The sealed strut box under a 2 m solar boat model needs its stern closed. Measured from the middle of the wall's foot, level with the floor's underside, the wall leans forward 12° from upright. The box's sides are 99.1 mm apart at the foot and 109.7 mm apart 120.5 mm up the slope, and the top plate's underside is 117.9 mm above the foot. The box breathes here through an M12 × 1.5 membrane vent. On the centre line, 61 mm up and about 26 mm inside, an M3 set screw faces aft and must be reached from outside with a key. A landing deck's support joins the wall 81 and 108 mm up, and shares a bending moment of 17 N·m between this wall and the box's sides. The foot stands about 5 mm deep in fresh water when the boat lies still; two are needed a year.

The wall has to seal, let air through, give access to one screw and pass on part of the landing deck's load. I cut it from 1.5 mm 5052 sheet, which welds to a sheet-metal box and needs no fold. The outline is a trapezium, 98.9 mm wide at the foot and 109.5 mm at the top, so 0.1 mm is left at each side for the weld. Welded all round, it hands the support's line loads to the box's sides and does not have to carry them alone as a flat plate.

Two openings would mean two seals. Instead, one 12.2 mm hole serves both needs: it sits 62.5 mm up the slope, which is 61 mm above the foot, in line with the set screw. With the vent unscrewed, while its nut is held through the hatch in the box's top, the key goes straight in; with it fitted, the hole is sealed. It also lies above the still water.

The part in CadQuery (millimetres):

```python
"""Transom, drawn flat: the origin is the middle of its foot on the outer face, y runs up the slope and z points out of the box."""

from math import cos, radians, sin, tan
import cadquery as cq

SHEET = 1.5
WELD_GAP = 0.1
GLAND_D = 12
GASKET_GAP = 2
DECK_HALF = 107
DECK_BOTTOM = 250
STERN_Y = 312
KNUCKLE_Y = 550
TAPER = 12
SEAM_RISE = 3.5
STRUT_FLOOR = 143
TRANSOM_RAKE = 12
HEAD_Z = DECK_BOTTOM - GASKET_GAP  # top of the head plate
STRUT_TOP = HEAD_Z - SHEET
RUDDER_TUBE_Z = (112, 200)
TILLER_T = 6
TILLER_Z = RUDDER_TUBE_Z[1] + 1.1
VENT_V = (TILLER_Z + TILLER_T / 2 - STRUT_FLOOR) / cos(radians(TRANSOM_RAKE))  # up the transom; a key reaches the tiller's screw through it


def mirrored(points):
    """A starboard half outline, closed by its port half."""
    return [*points, *[(-x, y) for x, y in points[::-1] if x]]


def half_beam(y, inset=0):
    """Half the width of the deck and the aft strut at a station, less an inset square to the side."""
    return min(DECK_HALF - inset, DECK_HALF - (KNUCKLE_Y - y) * tan(radians(TAPER)) - inset / cos(radians(TAPER)))


def seam_z(y):
    """The top edge of the aft strut's sides."""
    return STRUT_TOP + max(KNUCKLE_Y - y, 0) * tan(radians(SEAM_RISE))


def transom_y(z):
    return STERN_Y - (seam_z(STERN_Y) - z) * tan(radians(TRANSOM_RAKE))


height = (seam_z(STERN_Y + 2 * SHEET) - STRUT_FLOOR) / cos(radians(TRANSOM_RAKE))
edge = [(half_beam(transom_y(STRUT_FLOOR) + v * sin(radians(TRANSOM_RAKE)), SHEET + WELD_GAP), v) for v in (0, height)]

result = (
    cq.Workplane("XY")
    .polyline(mirrored(edge))
    .close()
    .moveTo(0, VENT_V)
    .circle(GLAND_D / 2 + 0.1)
    .extrude(-SHEET)
)
```
